Where a crossbar meets a landing leg on a spraying drone, two mirror-image halves clamp both tubes; this is one of them, and 12,000 are needed a year. The datum is the crossing of the tubes' axes, in the plane where the halves meet. Seen from outside with the 20 mm crossbar pointing right, the 26 mm leg's upper end leans 9.7° toward the bar; the bar stops 16 mm short of the leg's axis, and cross holes for M4 screws pass through the leg at the datum and through the bar 38 mm along it. In a hard landing the bar pulls away from the leg with 640 N, and the joint lives in mud, sun and pesticide.

Two half-round channels at an odd angle are easy to mould and awkward to machine. PA6-GF30 is stiff enough for a clamp, can't corrode, and at 12,000 a year repays its mould.

Each half stops 0.2 mm short of the meeting plane, so the screws tighten on the tubes before the halves touch. The shell is 3.5 mm thick. It covers 64 mm of leg and reaches 52 mm along the bar, which leaves 36 mm of bar in its grip. A 3.3 mm web fills the corners between the tubes.

Both screws pass through the tubes, so the joint can't slide even if the clamp relaxes. Half the pull is 320 N. On a 4 mm screw in the 4.5 mm of boss outside the bar, that is 18 MPa. Everything faces one way with draft, so the mould needs no slides.

CAD program (build123d, mm):

```python
"""Right tee half."""

import math
from build123d import *

SKID_D = 26
SKID_LEAN = 10
LEG_RAKE = 14
CROSSBAR_D = 20
TEE_SCREW = 38
ALONG_X = Plane.YZ  # sketches in y and z, heights along x
ALONG_Y = Plane.ZX  # sketches in z and x, heights along y


def tan(degrees):
    return math.tan(math.radians(degrees))


def outline(points, z=0, inset=0):
    """The closed wire through (x, y) or (x, y, corner radius), moved inward by inset."""
    at = [Vector(p[0], p[1], z) for p in points]
    turn = math.copysign(1, sum(a.cross(b).Z for a, b in zip(at, at[1:] + at[:1])))
    corners = []
    for k, p in enumerate(at):
        a, b = (p - at[k - 1]).normalized(), (at[(k + 1) % len(at)] - p).normalized()
        p += Vector(-a.Y - b.Y, a.X + b.X) * (turn * inset / (1 + a.dot(b)))
        if len(points[k]) < 3 or not points[k][2]:
            corners.append([p])
            continue
        r, half = max(points[k][2] - inset * turn * math.copysign(1, a.cross(b).Z), 0.3), math.acos(a.dot(b)) / 2
        corners.append([p - a * (r * math.tan(half)), p + (b - a).normalized() * (r / math.cos(half) - r), p + b * (r * math.tan(half))])
    edges = []
    for corner, following in zip(corners, corners[1:] + corners[:1]):
        if len(corner) == 3:
            edges.append(Edge.make_three_point_arc(*corner))
        if (following[0] - corner[-1]).length > 1e-5:
            edges.append(Edge.make_line(corner[-1], following[0]))
    return Wire(edges)


def slab(points, z0, z1, draft=0, inset=0, at=Plane.XY, past=0):
    """An outline at z0, extruded to z1 and narrowing by draft. past carries it on behind z0."""
    if not draft:
        return at * Solid.extrude(Face(outline(points, z0, inset)), (0, 0, z1 - z0))
    first = outline(points, z0 - math.copysign(past, z1 - z0), inset - past * tan(draft))
    return at * Solid.make_loft([first, outline(points, z1, inset + abs(z1 - z0) * tan(draft))], ruled=True)


def post(x, y, d, z0, z1, draft=0, at=Plane.XY):
    """A round boss or pin of diameter d at z0, narrowing toward z1."""
    foot, height = Plane((x, y, z0), x_dir=(0.6, 0.8, 0), z_dir=(0, 0, z1 - z0)), abs(z1 - z0)
    return at * (Solid.make_cone(d / 2, d / 2 - height * tan(draft), height, foot) if draft else Solid.make_cylinder(d / 2, height, foot))


def cut(*shapes):
    add(list(shapes), mode=Mode.SUBTRACT)


def point(frame, *p):
    return (frame * Pos(*p)).position


TEE_ANGLE = math.degrees(math.asin(math.cos(math.radians(LEG_RAKE)) * math.sin(math.radians(SKID_LEAN))))
TEE_BOSS, TEE_GAP = (17, 14.5), 0.2


def tee_tubes(hand, reach):
    return [Rot(0, 0, -hand * TEE_ANGLE) * post(0, 0, SKID_D, -reach, reach, at=ALONG_Y), post(0, 0, CROSSBAR_D, 0, reach, at=ALONG_X)]


hand = 1

turn = Rot(0, 0, -hand * TEE_ANGLE)
with BuildPart() as tee:
    add([turn * post(0, 0, SKID_D + 7, -40, 40, at=ALONG_Y), post(0, 0, CROSSBAR_D + 7, 0, 60, at=ALONG_X)])
    add(slab([(10 - hand * 4.5, -28), (48, -12), (48, 12), (10 + hand * 4.5, 28)], 0, 3.5, 2))
    ends = [tuple(point(turn, x, y, 0))[:2] for x, y in ((25, 32), (-25, 32), (-25, -32), (25, -32))]
    add(slab(ends + [(52, -22), (52, 22)], TEE_GAP, 20, 1.5), mode=Mode.INTERSECT)
    add([post(0, 0, 10, 5, TEE_BOSS[0], 2), post(TEE_SCREW, 0, 10, 5, TEE_BOSS[1], 2)])
    cut(*tee_tubes(hand, 65))
    cut(*(post(x, 0, 4.4, 5, 20, -1) for x in (0, TEE_SCREW)))

result = tee.part
```
